This plate closes a corner of a desktop pen plotter's frame and holds a side rail above a cross member. Measured from the plate's centre line and the table top, the rail is 40 wide and 20 high and butts against the plate at height 74, with M4 threads 10 mm to each side. The 20 mm square cross member lies at height 18, ends 28.5 mm outside the centre line and takes M5 nuts anywhere along its slot. A toothed belt, 6 mm high and 1.4 thick, comes through at height 74, 14.7 mm off the centre line on the machine's outer side, which is left at some corners and right at others. The moving bridge stops against the plate at height 61, and the rail can push square to its face with 17 N. We need 4,500 a year, for indoor use.

The plate is a flat spacer between two profiles, so it is laser-cut from 2 mm steel, tumbled and nickel plated. The free height between cross member and rail is 64 - 28 = 36 mm. With both ends held, 17 N gives 17 x 18 = 306 N mm, and over a section modulus of 57 x 2² / 6 = 38 mm³ that is 8 MPa. The plate moves about 0.01 mm.

It is 57 wide, so its edge ends flush with the cross member, and 77 high, from the member's underside to just above the rail. Two 4.5 mm holes take the rail screws. Two 5.5 mm holes, 30 apart, take the cross member's screws and stop the plate from turning.

The belt slot, 2.2 x 7.5, leaves 0.4 mm at each face of the belt. It is cut on both sides of the centre line, so one plate serves left and right corners. There is also a 3 mm hole near one edge.

The model, in OpenSCAD:

```openscad
// End plate.

$fn = 96;

MODULE = 20;
SLOT_DEPTH = 6.1;
FOOT_H = 8;
RAIL_Z = FOOT_H + 66;
END_W = 57;
END_H = 77;
END_T = 2;
END_R = 4;
END_SCREW_PITCH = 30;
END_TIE_HOLE = [-23.5, FOOT_H + 40];
BELT_SLOT = [2.2, 7.5];
CROSS_Z = FOOT_H + MODULE / 2;
// clearance holes by thread
CLEAR_M4 = 4.5;
CLEAR_M5 = 5.5;
BELT_BACK = 0.63;
BELT_TOOTH = 0.75;
BELT_INSIDE = BELT_BACK / 2 + BELT_TOOTH;
BELT_RUN = MODULE - SLOT_DEPTH + 0.1 + BELT_INSIDE;
TIE_HOLE = 3;

function row(count, pitch) = [for (k = [0 : count - 1]) (k - (count - 1) / 2) * pitch];

module rounded_rectangle(size, r) {
    offset(r = r)
        offset(delta = -r)
            square(size, center = true);
}

module plate() {
    linear_extrude(END_T)
        difference() {
            translate([0, FOOT_H + END_H / 2])
                rounded_rectangle([END_W, END_H], END_R);
            for (side = [-1, 1])
                translate([side * (BELT_RUN - BELT_TOOTH / 2), RAIL_Z])
                    rounded_rectangle(BELT_SLOT, 0.5);
            for (x = row(2, MODULE))
                translate([x, RAIL_Z])
                    circle(d = CLEAR_M4);
            for (x = row(2, END_SCREW_PITCH))
                translate([x, CROSS_Z])
                    circle(d = CLEAR_M5);
            translate(END_TIE_HOLE)
                circle(d = TIE_HOLE);
        }
}

plate();
```
